A cable conduit enters a robot's forearm through an elbow fitting that must swing freely as the arm folds, by 150° and more each way. Design the tube that carries the elbow. 120 a year.

Heights from the underside of a 2 mm panel:
- Two thin bearings, 30 x 37 x 4 mm, hang below the panel from 0 to -8. A 3 mm spacer and a DIN 471 ring for 30 mm shafts follow.
- The tube goes in from below through a 34.5 mm hole in the panel.
- Elbow: M25 x 1.5 male thread, 12 mm long. Its lowest swinging edge is 18.5 mm above its seat on the tube.
- Plugs and hoses on the panel stand up to 47 mm high. Clear them by at least 10 mm.
- A loose 13 mm cable bundle runs through and may not be chafed.
- The elbow is screwed on with the bundle in place, so the tube must be held from outside.
- Light loads only.

Height and bore matter here, not strength, so I turn the tube from 6061 and anodise it.

Its top is at 47 mm. The elbow's edge then swings at 65.5 mm, 18.5 mm above the tallest plug. The outside is 34 mm, which just passes the panel's hole. Where it turns inside the panel it is necked to 32 mm, for 1.25 mm of clearance, and that neck's shoulder rests on the upper bearing.

Below it, a 30 mm journal runs to -15 mm. The ring's groove starts at -11 mm, just under the spacer, and leaves a 2.5 mm wall.

The bore is 23.5 mm throughout, the core size of the M25 thread, so the tube has no step of its own. The cables meet only the elbow's flared end, which stands in by 1 mm at 35 mm. Only the top 13 mm are threaded, and the elbow covers all but the last of that. The lower mouth is flared to spare the cables. Two flats, 30 mm apart and 8 mm high, take a thin spanner: over 8 mm thick, it would keep the elbow off its seat.

The part in CadQuery (millimetres):

```python
"""Swivel bush."""

import cadquery as cq

GLAND_THREAD = 25
SWIVEL_BEARING = (30, 37, 4)
SWIVEL_SEAT = 2 * SWIVEL_BEARING[2]
BUSH_D, BUSH_FLATS = 34, 30
BUSH_Z, BUSH_NECK, BUSH_FLATS_H = (-15, 47), (32, 3), 8
BUSH_GROOVE = (28.6, 1.5 + 0.1)  # for DIN 471 30 x 1.5
SWIVEL_SPACER = (30.05, 33, 3)  # it brings the circlip out below the bearings' housing (which ends at -10), where lugs and pliers have room
BUSH_CLIP_Z = -SWIVEL_SEAT - SWIVEL_SPACER[2]
BUSH_CORE = 23.5
BUSH_THREAD_Z = BUSH_Z[1] - 13

# closed profile of (diameter, z)
BUSH_OUTSIDE = [(SWIVEL_BEARING[0] - 0.6, BUSH_Z[0]), (SWIVEL_BEARING[0], BUSH_Z[0] + 0.3), (SWIVEL_BEARING[0], 0), (BUSH_NECK[0], 0), BUSH_NECK,
                (BUSH_D, BUSH_NECK[1]), (BUSH_D, BUSH_Z[1])]
BUSH_MOUTH = [(BUSH_CORE + 3, BUSH_Z[0]), (BUSH_CORE + 1, BUSH_Z[0] + 0.6), (BUSH_CORE, BUSH_Z[0] + 2)]
profile = [*BUSH_OUTSIDE, (GLAND_THREAD, BUSH_Z[1]), (GLAND_THREAD, BUSH_THREAD_Z), (BUSH_CORE, BUSH_THREAD_Z), *BUSH_MOUTH[::-1]]  # M25 x 1.5

groove = (
    cq.Workplane("XY", origin=(0, 0, BUSH_CLIP_Z - BUSH_GROOVE[1]))
    .circle(BUSH_D / 2)
    .circle(BUSH_GROOVE[0] / 2)
    .extrude(BUSH_GROOVE[1])
)

flats = (
    cq.Workplane("XY", origin=(0, 0, BUSH_Z[1] - BUSH_FLATS_H))
    .pushPoints([(0, side * (BUSH_FLATS + BUSH_D) / 2) for side in (-1, 1)])
    .rect(2 * BUSH_D, BUSH_D)
    .extrude(BUSH_FLATS_H)
)

bush = (
    cq.Workplane("XZ")
    .polyline([(d / 2, z) for d, z in profile])
    .close()
    .revolve(360, (0, 0, 0), (0, 1, 0))
    .cut(groove)
    .cut(flats)
)

result = bush
```
